Distances run outward from the outer face of the tensioning slide, in mm.

- Task: carry the front idler wheel of a steel track, from one side only.
- Slide: stainless plate 22 thick, with a 22.25 hole right through.
- Wheel: its bronze bush lies from 42.5 to 95.5. The bore is 25 and closes by about 0.1 when pressed in. It runs dry and needs 0.2 of play.
- Load: up to 8.4 kN at 69 out, backward, when the robot reverses at peak torque.
- The wheel must come off outward with one spanner. A loose disc, 36 across, will keep it on.
- A cap leaves no room beyond 109.
- Surroundings: mud, water, fire.
- Yearly need: 120.

The wheel overhangs, so bending settles the sizes. The axle is turned from soft-annealed bar of nickel alloy 625, and welded to the slide with filler of the same alloy.

The journal is 24.7 mm, which leaves 0.2 mm of play in the closed bush. At its shoulder the moment is 8.4 kN × 26.8 mm = 225 N m, and the stress 152 MPa. Nearer the slide a 36 mm collar takes over: 8.4 kN × 69 mm = 580 N m gives 127 MPa.

The fire settles the alloy. Heat-resistant stainless 310S would do while the axle is cold, with a yield of 205 MPa. At 600 °C it yields at about 120 MPa, which the journal would exceed by a quarter and the collar slightly, and a robot that backs out of a fire may need its full torque. Alloy 625 still yields at about 250 MPa at 600 °C, which is 1.6 times the journal's stress and nearly twice the collar's.

A 22 mm spigot only centres the axle. It would yield if it bore that moment, so the weld round the collar must carry it. The spigot is 19 mm long, which leaves 3 mm of the hole for a second weld behind.

The collar ends at 42.2 mm and the journal at 95.8 mm, so the bush has 0.3 mm free at each end. An M10 thread 20 mm deep takes the bolt for the disc.

The part in OpenSCAD (millimetres):

```openscad
// Idler axle, of soft-annealed nickel alloy 625; it is welded to the slide with filler of the same alloy.

$fn = 96;

HULL_Y = 325;
TRACK_Y = 428;
WHEEL_W = 60;
WHEEL_DISH = 4;
JOURNAL = 25;
RUN = 0.3;
BUSH_L = WHEEL_W - 2 * WHEEL_DISH + 1;
BUSH_Y = TRACK_Y - BUSH_L / 2;
AXLE_SEAT = 22;
SLIDE_Y = HULL_Y + 12;
SLIDE_T = 22;

TAPPED_END = [[5, 0], [5, -20], [4.25, -20], [4.25, -25], [0, -25]];

// Revolves a stub axle from three [diameter, length]; the collar starts at z = 0. The end is tapped M10.
module stub(spigot, collar, journal) {
    rs = spigot[0] / 2;
    ls = spigot[1];
    rc = collar[0] / 2;
    lc = collar[1];
    rj = journal[0] / 2;
    end = lc + journal[1];

    rotate_extrude()
        polygon([
            [0, -ls], [rs - 1, -ls], [rs, 1 - ls], [rs, 0],
            [rc, 0], [rc, lc - 0.5], [rc - 0.5, lc],
            [rj, lc], [rj, end - 1], [rj - 1, end],
            each [for (p = TAPPED_END) [p[0], end + p[1]]]
        ]);
}

stub(
    [AXLE_SEAT, SLIDE_T - 3],
    [36, BUSH_Y - SLIDE_Y - SLIDE_T - 0.3],
    [JOURNAL - RUN, BUSH_L + 0.6]
);
```
